- One of two rails that carry the tank and battery under a crop-spraying drone.
- Datum: y from the craft's middle, z from the ground; the rail lies in one upright plane.
- Each end enters a socket of 16.3 mm bore, level along y at z = 452. The mouths are at y = ±390 and the floors at ±423. An M4 bolt crosses each socket at y = ±406.
- Two rubber-lined clamps for a 16 mm round hold the rail at y = ±110, z = 367, over 18 mm each. It may not be pierced there.
- Under the rail, the tank's roof is at z = 343 and reaches y = ±160.
- A hard landing pulls the clamp at y = -110 down with 230 N and the other with 150 N.
- Outdoors, hosed down, splashed with spray.
- 3,000 a year.

The sockets lie 85 mm above the clamps, so the rail has to step down at both ends. One bent tube does that without a joint.

Taking the ends as simply supported at the socket mouths, the more heavily loaded end bears (230 x 0.50 + 150 x 0.28) / 0.78 = 201 N, which makes 201 N x 0.28 m = 56 N·m at its clamp. A 16 x 2 mm tube has a section modulus of 275 mm³, so the stress is 205 MPa, under the 240 or so at which 6061-T6 yields. A 1.5 mm wall would reach 248 MPa and bend for good.

The four bends have a radius of 65 mm, about four diameters, which tube in the T6 state takes. The slopes run between y = 200 and 325, so that the clamps sit on a straight length and the ends enter their sockets straight. The only holes are 4.5 mm, for the cross bolts, where bending is low. Powder coat keeps the spray off the outside. It adds up to 0.2 mm to the diameter, and drawn tube may be 0.12 mm over size, which together would fill the sockets' 0.3 mm of play; so the last 35 mm at each end are masked and stay bare. The middle lies lowest and has no drain, so the ends and the cross bolts are bedded in elastic sealant, which keeps water out of the tube.

The rail measures 844 mm from end to end. The sockets' floors are 846 mm apart, and a rail of that full length that came out a little long would push the sockets apart; so each end stops 1 mm short of its floor, at y = ±422. The cross bolts hold the rail in place.

The model, in FreeCAD:

```python
"""Tank rail."""

import math

import FreeCAD as App
import Part
from FreeCAD import Vector

PITCH = 830  # motor to motor, along a row and from row to row
ROW = PITCH / 2
BOOM_Z = 490
CLEAR = {3: 3.4, 4: 4.5, 5: 5.5}  # clearance holes
RAIL_D = 16
GEAR_WALL = 2
RAIL_BEND_R = 65
RAIL_DROP, RAIL_END, RAIL_KNEE_Y, RAIL_FLAT_Y, RAIL_Z = -38, -8, 325, 200, 367
RAIL_BOLT_Y = 9
RAIL_GAP = 1  # from each end to its socket's floor, for errors of cutting and bending
PX = Vector(1, 0, 0)


def hole(shape, at, way, d, depth):
    return shape.cut(Part.makeCylinder(d / 2, depth, Vector(*at), way))


def bent_path(points, radius):
    edges = []
    start = points[0]
    for before, corner, after in zip(points, points[1:], points[2:]):
        u = (before - corner).normalize()
        v = (after - corner).normalize()
        half = u.getAngle(v) / 2
        setback = radius / math.tan(half)
        bend_start = corner + u * setback
        bend_mid = corner + (u + v).normalize() * (radius / math.sin(half) - radius)
        bend_end = corner + v * setback
        edges.append(Part.LineSegment(start, bend_start).toShape())
        edges.append(Part.Arc(bend_start, bend_mid, bend_end).toShape())
        start = bend_end
    edges.append(Part.LineSegment(start, points[-1]).toShape())
    return Part.Wire(edges)


def bent_tube(points, d, radius):
    points = [Vector(*p) for p in points]
    path = bent_path(points, radius)
    way = points[1] - points[0]
    outer, inner = [
        path.makePipeShell([Part.Wire(Part.makeCircle(r, points[0], way))], True, False)
        for r in (d / 2, d / 2 - GEAR_WALL)
    ]
    return outer.cut(inner)


def mirrored(half, axis):
    return half + [tuple(-v if k == axis else v for k, v in enumerate(p)) for p in half[::-1]]


RAIL_PATH = mirrored([(0, -ROW + RAIL_END + RAIL_GAP, BOOM_Z + RAIL_DROP), (0, -RAIL_KNEE_Y, BOOM_Z + RAIL_DROP), (0, -RAIL_FLAT_Y, RAIL_Z)], 1)

rail = bent_tube(RAIL_PATH, RAIL_D, RAIL_BEND_R)
for side in (-1, 1):
    rail = hole(rail, (-RAIL_D, side * (ROW - RAIL_BOLT_Y), BOOM_Z + RAIL_DROP), PX, CLEAR[4], 2 * RAIL_D)

result = rail
Part.show(result)
```
